- Closes the battery bay under a toy that drives on the floor. EN IEC 62115 applies: a tool to open it, and the screw must stay with the cover.
- Datum: centre of the bay's opening, at the sole's outer face; x along the bay, z into it, mm.
- Opening 96 × 39, in a recess 2 deep. The recess runs from x = -54 to 59.5 and is 43 wide as far as x = 50, then tapers to 10.
- At x = -54 two slots, 9.2 wide and 1.6 high, centred at y = ±9.75, reach 3 beyond the recess over the shell.
- Threaded insert M2.5 at x = 55, y = 0, with a pocket 5.2 across and 1.6 deep before it. Screw: countersunk, head 4.7, grooved for a clip 2.2 below its face.
- The pack, 68 × 37 × 19 with half-round sides, rests on the cover: 0.9 N, ten times that when the toy is set down hard.
- Nothing may stand below the sole.
- Yearly need: 50,000.

The cover is held only at its two ends, 109 mm apart, and carries the pack between them. A flat ABS plate 2 mm thick, flush in the recess, would bow about 2.3 mm under 9 N. A rib 5 mm high along each long edge makes it about six times as stiff, and the bow falls to 0.4 mm. The ribs stand in the corners that the pack's round sides leave free, so they cost no height.

At one end two tabs, 7.6 mm wide and 1.2 thick, reach 2.2 mm over the shell. They go in first, and the cover then swings shut, so one screw is enough. The other end tapers round that screw. Its hole is 2.7 mm with a countersink for the head. The clip snaps into the groove just behind the plate and keeps the screw with the cover.

The cover is injection moulded with its edges drafted 2° and 0.2 mm of play in the recess. It is gated on a tab's tip, where a gate mark cannot spoil the flush fit.

CAD program (CadQuery, mm):

```python
"""Pack cover."""

import cadquery as cq

WALL = 2
COVER_BORE = 2.7
COVER_HEAD = 4.7
COVER_LAP = 2
COVER_TAIL = 6
COVER_EAR = 7

length, width = 96, 39
rib = 5

screw = length / 2 + COVER_EAR
tail = -length / 2 - COVER_TAIL
half = width / 2 + COVER_LAP

# Square at its tabs, tapering to its screw.
side = [(tail, half), (screw - COVER_EAR + COVER_LAP, half), (screw + 4.5, 5)]
outline = cq.Wire.makePolygon(
    [cq.Vector(u, -v, WALL) for u, v in side] + [cq.Vector(u, v, WALL) for u, v in side[::-1]],
    close=True,
)
outline = outline.fillet2D(2, outline.Vertices())

plate = (
    cq.Workplane("XY", origin=(0, 0, WALL))
    .add(outline)
    .toPending()
    .offset2D(-0.2)
    .extrude(-WALL, taper=2)
)

top = cq.Workplane("XY", origin=(0, 0, WALL))
part = plate
for side in (-1, 1):
    tab = top.center(tail + 0.1, side * width / 4).rect(4.6, 7.6).extrude(1.2, taper=5)
    wall_rib = top.center(0, side * (width / 2 - 1)).rect(length - 4, 1.2).extrude(rib, taper=1)
    part = part.union(tab).union(wall_rib)

# screw hole, countersunk from the outside
underside = cq.Workplane(cq.Plane(origin=(screw, 0, 0), xDir=(1, 0, 0), normal=(0, 0, -1)))
part = part.copyWorkplane(underside).pushPoints([(0, 0)]).cskHole(COVER_BORE, COVER_HEAD, 90)

result = part
```
